People look down on this part: it is the glossy lid of a delivery robot's head, wiped daily. Positions in mm: x, y rearward from the centre, z from the floor.

- A bracket at z=1200 holds it from below with 2.9 tapping screws at (±48,±52).
- A stop key with an oval cap, 52 x 26, stands at (0,-56). Its top is z=1230, and it must move freely and stay easy to find by hand.
- A camera at (0,12) looks up through a filter glass, 48 across and 1 thick, with a ring of LEDs 39 across close below. The glass is bonded and should lie nearly flush.
- Glossy faces meet it in front and behind; their upper corners are at (±140,±112,1213).
- At the sides it ends on a black frame, along a line that rises outward from (±171,1181).
- Spilled drinks should run off.

Volume: 2,000 a year.

Gloss, a double curve and hidden fixings call for a moulding: ABS, 2.5 mm thick, drawn upward and coated high gloss.

The top is crowned, highest in the middle at about 1,229 mm, so liquid runs outward. The key's cap then stands 2 mm or more proud and can be felt. Its opening is 53 x 27 mm, half a millimetre clear all round. That gap lies downhill of the crown, though, and left open it would let a spilled drink run into the head. So a hood of clear, soft silicone 0.5 mm thick covers the key. It is moulded loosely to the cap's shape, with slack for the stroke, so that the key still moves freely under it, and a flange 5 mm wide is bonded to the top of the lid round the opening. A lip that wipes the cap's side would not do, since it could jam the key in so narrow a gap.

The glass lies in a 49 mm recess at z=1227.2, over a 42 mm hole. That leaves a 3 mm ledge for the bond, while the 39 mm LED ring still shines through freely.

Four slender bosses reach down to the bracket at z=1200. They are 5.6 mm at the tip and widen upward by 0.6 degrees for the draw; their screw holes are blind, so no screw shows. Holes 11 mm deep would do for the screws, but above them the bosses would be solid for 13.6 mm and 6 mm thick at the root, under a skin of 2.5 mm, and would leave four sink marks in the gloss. So the holes run 24.5 mm up, to the skin, and a groove 2 mm wide and 0.8 mm deep is sunk into the skin's underside round each root. That leaves no spot thicker than about 3 mm. The mould's core pins for these holes are some eleven times as long as they are thick, so they are separate pins that can be changed if one bends.

Toward the glossy faces the edge follows their outline with a 0.7 mm gap. A drink that runs off the lid must cross it, and through an open gap some would get into the head there too. So a strip of soft, black closed-cell foam, 2 mm wide and 1 mm thick, is bonded to this edge, and the faces squeeze it by 30% as they slide home. A strip hung from the lid behind the faces would not do, since it would lead the drink down inside them.

At the sides the frame's opening leaves up to 1.5 mm open under the lid's edge. The frame's designer is asked to bond a like strip to the edge of that opening, reaching under the lid: 3 mm wide, and 2 mm thick in the middle and 1 mm toward the faces.

CAD program (FreeCAD, mm):

```python
"""Head top."""

import math
import FreeCAD as App
import Part
from FreeCAD import Vector

GLOSS_WALL = 2.5
FACE_SEAM = 0.7  # a foam strip 1 mm thick is squeezed in it
CROWN_R = 900
LINER_TOP = 1010
HEAD_WIDEST = 1075
HEAD_ROWS = [(0, 142, 1226, 600), (27, 142, 1226, 600), (54, 141, 1226, 600), (81, 139, 1226, 620), (108, 136, 1225.5, 680),
             (135, 131, 1224, 800), (162, 123, 1217, 1100), (189, 113, 1204, 2000), (216, 103, 1194, 5000)]  # x, half depth, top, radius of the front
HEAD_CORNER = 34
GLOSS_LOW, GLOSS_TIP, GLOSS_HIGH = (117, 1087), (171, 1181), (140, 1213)
SCREEN_Y = -133
SCREEN_Z = 1148
SCREEN_TILT = 7
KEY_Y, KEY_W, KEY_L = -56, 52, 26
SKY_Y, SKY_D, TOP_SCREWS = 12, 48, (96, 104)
BRACKET_TOP = 1200
PILOT = 2.3
X = Vector(1, 0, 0)
Z = Vector(0, 0, 1)


def tan(degrees):
    return math.tan(math.radians(degrees))


def grid(size, y=0):
    """The four corners of a pattern about (0, y)."""
    return [(i * size[0] / 2, y + j * size[1] / 2) for i in (-1, 1) for j in (-1, 1)]


def mirrored(points):
    """A half outline, followed by its mirror image."""
    return [*points, *((-x, *rest) for x, *rest in points[::-1] if x)]


def pin(at, way, d, length, draft=0.0):
    """A round boss or hole that starts at a point with diameter d, and widens by its draft along way."""
    if draft:
        return Part.makeCone(d / 2, d / 2 + length * tan(draft), length, Vector(*at), way)
    return Part.makeCylinder(d / 2, length, Vector(*at), way)


def line(a, b):
    return Part.LineSegment(a, b).toShape()


def arc(a, b, c):
    return Part.Arc(a, b, c).toShape()


FACE_AT = Vector(0, SCREEN_Y, SCREEN_Z)
FACE_OUT = Vector(0, -math.cos(math.radians(SCREEN_TILT)), math.sin(math.radians(SCREEN_TILT)))


def head_section(x, depth, top, front, inset):
    """One rounded section of the bridge, square to x."""
    def wide(z):
        return depth - front + math.sqrt(front**2 - (z - HEAD_WIDEST) ** 2)

    def flip(p):
        return Vector(p.x, -p.y, p.z)

    low, shoulder = LINER_TOP - 15 - inset, top - wide(top) ** 2 / (2 * CROWN_R)
    rise = top - shoulder
    crown = (wide(shoulder) ** 2 + rise**2) / (2 * rise)
    corner = HEAD_CORNER - inset

    # the corner's centre lies where the side and the crown, both moved in by its radius, meet
    side_centre = Vector(x, depth - front, HEAD_WIDEST)
    crown_centre = Vector(x, 0, top - crown)
    between = crown_centre - side_centre
    gap = between.Length
    along = between * (1 / gap)
    a = ((front - corner) ** 2 - (crown - corner) ** 2 + gap**2) / (2 * gap)
    h = math.sqrt((front - corner) ** 2 - a**2)
    centre = side_centre + along * a + X.cross(along) * h

    to_side = (centre - side_centre) * (1 / (front - corner))
    to_crown = (centre - crown_centre) * (1 / (crown - corner))
    middle = to_side + to_crown
    side_end = centre + to_side * corner
    corner_mid = centre + middle * (corner / middle.Length)
    crown_end = centre + to_crown * corner

    foot = Vector(x, wide(low), low)
    widest = Vector(x, depth, HEAD_WIDEST)
    return Part.Wire([
        line(flip(foot), foot),
        arc(foot, widest, side_end),
        arc(side_end, corner_mid, crown_end),
        arc(crown_end, Vector(x, 0, top), flip(crown_end)),
        arc(flip(crown_end), flip(corner_mid), flip(side_end)),
        arc(flip(side_end), flip(widest), flip(foot)),
    ])


def head_body(inset):
    """The bridge's outside: lofted across the robot through rounded sections, deepest and highest in the middle."""
    rows = [*((-r[0], *r[1:]) for r in HEAD_ROWS[:0:-1]), *HEAD_ROWS]
    sections = []
    for k, (x, depth, top, front) in enumerate(rows):
        before, after = rows[max(k - 1, 0)], rows[min(k + 1, len(rows) - 1)]
        depth, top = [v - inset * math.hypot(1, (after[i] - before[i]) / (after[0] - before[0])) for i, v in ((1, depth), (2, top))]
        sections.append(head_section(x, depth, top, front, inset))
    return Part.makeLoft(sections, True, False, False, 8)


def gloss_edge(z):
    """Half the width of the glossy covers at a height: their edge runs straight from the chin over the shoulder."""
    (x0, z0), (x1, z1) = GLOSS_LOW, GLOSS_TIP
    return x0 + (x1 - x0) * (z - z0) / (z1 - z0)


def face_outline(grow):
    """The six-sided face, drawn out square to the screen."""
    start = FACE_AT + FACE_OUT * 20
    corners = []
    for x, y, z, r in mirrored([(x, y, z, r) for (x, z), y, r in ((GLOSS_LOW, -137, 50), (GLOSS_TIP, -116, 3), (GLOSS_HIGH, -112, 20))]):
        p = Vector(x, y, z)
        corners.append((p - FACE_OUT * (p - start).dot(FACE_OUT), r))
    arcs = []
    for k, (p, r) in enumerate(corners):
        back = corners[k - 1][0] - p
        ahead = corners[(k + 1) % len(corners)][0] - p
        half = back.getAngle(ahead) / 2
        back = back * (1 / back.Length)
        ahead = ahead * (1 / ahead.Length)
        inward = back + ahead
        inward = inward * (1 / inward.Length)
        centre = p + inward * (r / math.sin(half))
        trim = r / math.tan(half)
        scale = (r + grow) / r
        arcs.append((centre + (p + back * trim - centre) * scale,
                     centre - inward * (r + grow),
                     centre + (p + ahead * trim - centre) * scale))
    edges = []
    for k, points in enumerate(arcs):
        edges.append(arc(*points))
        edges.append(line(points[2], arcs[(k + 1) % len(arcs)][0]))
    return Part.Face(Part.Wire(edges)).extrude(FACE_OUT * -80)


GLOSS_OUT, GLOSS_IN = -GLOSS_WALL - 0.1, -0.1
SKY_Z = HEAD_ROWS[0][2] + 1.2  # the seat of the ceiling camera's glass

# one groove in the skin's underside round each boss's root, against sink marks
groove_body = head_body(GLOSS_IN - 0.8)
grooves = [groove_body.common(pin((x, y, BRACKET_TOP), Z, 10.6, 30, -0.6)) for x, y in grid(TOP_SCREWS)]

room = head_body(GLOSS_IN).fuse(grooves)
room = room.cut([pin((x, y, BRACKET_TOP), Z, 5.6, 30, 0.6) for x, y in grid(TOP_SCREWS)])

outline = [Vector(x, -170, z) for x, z in mirrored([(gloss_edge(z), z) for z in (GLOSS_TIP[1] + 3, 1240)])]
cover = Part.Face(Part.makePolygon(outline + outline[:1])).extrude(Vector(0, 340, 0))
top = head_body(GLOSS_OUT).common(cover)
face = face_outline(FACE_SEAM)
top = top.cut([face, face.rotated(Vector(0, 0, 0), Z, 180)])  # front and rear
top = top.cut(room)
top = top.cut([pin((x, y, BRACKET_TOP), Z, PILOT + 0.15, 24.5, -0.6) for x, y in grid(TOP_SCREWS)])  # up to the skin, so that no boss is solid

# a silicone hood is bonded round the slot
r = (KEY_L + 1) / 2
s = (KEY_W + 1) / 2 - r
slot = Part.Wire([
    line(Vector(-s, KEY_Y - r, BRACKET_TOP), Vector(s, KEY_Y - r, BRACKET_TOP)),
    arc(Vector(s, KEY_Y - r, BRACKET_TOP), Vector(s + r, KEY_Y, BRACKET_TOP), Vector(s, KEY_Y + r, BRACKET_TOP)),
    line(Vector(s, KEY_Y + r, BRACKET_TOP), Vector(-s, KEY_Y + r, BRACKET_TOP)),
    arc(Vector(-s, KEY_Y + r, BRACKET_TOP), Vector(-s - r, KEY_Y, BRACKET_TOP), Vector(-s, KEY_Y - r, BRACKET_TOP)),
])
top = top.cut(Part.Face(slot).extrude(Vector(0, 0, 40)))
top = top.cut(pin((0, SKY_Y, BRACKET_TOP), Z, SKY_D - 6, 40))
top = top.cut(pin((0, SKY_Y, SKY_Z), Z, SKY_D + 1, 5))

result = top
Part.show(result)
```
